- Passes the motor's drive from a toothed belt to the hollow input shaft of a robot arm's base reducer. 400 a year.
- Datum: the shaft's free end face. The shaft is 44.98 mm outside and 36 mm inside, with six M3 threads, 6 mm deep, on a 40.5 mm circle in that face. The reducer's body begins 26 mm from it.
- Belt: HTD 5M, 12 mm wide, endless, its middle 4 mm from the datum toward the reducer. It must slide on from the free end.
- Motor pulley: 40 teeth, 70 mm away, flanged only on the side away from the reducer. Both pulleys turn at the same speed.
- A cable tube 32 mm in diameter passes through the middle and must touch nothing that spins, screw heads included.
- 5.1 N m at peak, up to 4,950 rpm, indoors.

Equal speed means 40 teeth here too, 62.5 mm over the tips. The toothed face is 14 mm wide for the 12 mm belt. At peak the belt pulls with 5.1 / 0.0318 = 160 N.

The only flange, 67 mm across, is on the reducer's side. The belt slides on from the free end, and the motor pulley's opposite flange keeps it from wandering back.

A keyway would weaken a hollow shaft with a 4.5 mm wall, so the pulley is screwed to the shaft's end through a 3 mm web. Six M3 screws share 5.1 / 0.02025 = 250 N, about 42 N each, which friction carries. Their 5.5 mm heads stay 1.5 mm off the cable tube, and the web's 35.5 mm hole clears it by more.

The 45 mm bore runs 24 mm along the shaft and stops 2 mm short of the reducer. Under the tooth gaps 6.6 mm of metal remains.

It is turned from 6061-T6, and the teeth are milled.

The model, in FreeCAD:

```python
"""J1 input pulley. z = 0 is the web's outer face; the shaft's free end face lies at z = 3, and z runs toward the reducer."""

import math
import FreeCAD as App
import Part
from FreeCAD import Vector

Z = Vector(0, 0, 1)


def polar(r, angle):
    return r * math.cos(math.radians(angle)), r * math.sin(math.radians(angle))


def ring(circle, count, first=None):
    """Points on a bolt circle, half a step off the x axis unless first says otherwise."""
    return [polar(circle / 2, (180 / count if first is None else first) + 360 * k / count) for k in range(count)]


LEAD = 0.5  # lead-in chamfer
SHAFT, BORE = 45, 36  # the reducer's hollow input shaft
PITCH, TEETH = 5, 40
TIP_DROP, DEEP, ROOT_R, EDGE_R, FACE, FLANGE = 0.57, 2.16, 1.6, 0.48, 14, 1.5  # pitch line over the tips, groove depth, root and tip radius, face width, flange
HTD_FLANK = 6
PULLEY_WEB = 3  # it is screwed to the end of a hollow input shaft
J1_PULLEY_HUB = 13

pitch_r = TEETH * PITCH / 2 / math.pi
tip_r = round(pitch_r - TIP_DROP, 2)
flange_d = round(2 * tip_r + 4)


def turned(profile):
    """Revolves (radius, height) points about the z axis."""
    points = [Vector(r, 0, z) for r, z in profile]
    return Part.Face(Part.makePolygon(points + points[:1])).revolve(Vector(0, 0, 0), Z, 360)


def closed(side):
    return [(0, side[0][1]), *side, (0, side[-1][1])]


def tooth_gap():
    """One side of the HTD groove on the x axis: its bottom, the two ends of its flank, and the middle and end of the tip's radius."""
    along, across = Vector(*polar(1, HTD_FLANK), 0), Vector(*polar(1, HTD_FLANK + 90), 0)
    start = Vector(tip_r - DEEP + ROOT_R, 0, 0) + across * ROOT_R
    centre = start + across * EDGE_R
    flank = along * (math.sqrt((tip_r - EDGE_R) ** 2 - centre.dot(across) ** 2) - centre.dot(along))
    centre = centre + flank
    outward = Vector(centre).normalize()
    middle = centre + (outward - across).normalize() * EDGE_R
    return Vector(tip_r - DEEP, 0, 0), start, start + flank, middle, outward * tip_r


def toothed():
    bottom, *side = tooth_gap()
    gap = [*(Vector(p.x, -p.y, 0) for p in side[::-1]), bottom, *side]
    gaps = [[App.Rotation(Z, 360 * k / TEETH).multVec(p) for p in gap] for k in range(TEETH)]
    edges = []
    for k, (p, following) in enumerate(zip(gaps, gaps[1:] + gaps[:1])):
        tip = Vector(*polar(tip_r, 360 * (k + 0.5) / TEETH), 0)
        edges += [
            Part.Arc(p[0], p[1], p[2]).toShape(),
            Part.LineSegment(p[2], p[3]).toShape(),
            Part.Arc(p[3], p[4], p[5]).toShape(),
            Part.LineSegment(p[5], p[6]).toShape(),
            Part.Arc(p[6], p[7], p[8]).toShape(),
            Part.Arc(p[8], tip, following[0]).toShape(),
        ]
    return Part.Face(Part.Wire(edges)).extrude(Vector(0, 0, FACE))


def hollow_pulley_profile(hub):
    """The turned flange and hub, and the bore. The one flange is on the reducer's side, and that of the motor's pulley on the other, so that belt and motor slide on in turn."""
    bore, web = SHAFT / 2, (BORE - 0.5) / 2
    hub_r, rim = round(tip_r - DEEP - 0.2, 1), flange_d / 2
    outside = [(rim, FACE), (rim, FACE + FLANGE), (hub_r, FACE + FLANGE), (hub_r, FACE + hub)]
    inside = [(bore + LEAD, FACE + hub), (bore, FACE + hub - LEAD), (bore, PULLEY_WEB), (web, PULLEY_WEB), (web, 0)]
    return outside, inside


outside, inside = hollow_pulley_profile(J1_PULLEY_HUB)
part = toothed().fuse(turned(closed(outside))).removeSplitter()
part = part.cut(turned(closed(inside)))
holes = [Part.makeCylinder(3.2 / 2, PULLEY_WEB, Vector(x, y, 0)) for x, y in ring((SHAFT + BORE) / 2, 6)]
part = part.cut(holes)

result = part.removeSplitter()
Part.show(result)
```
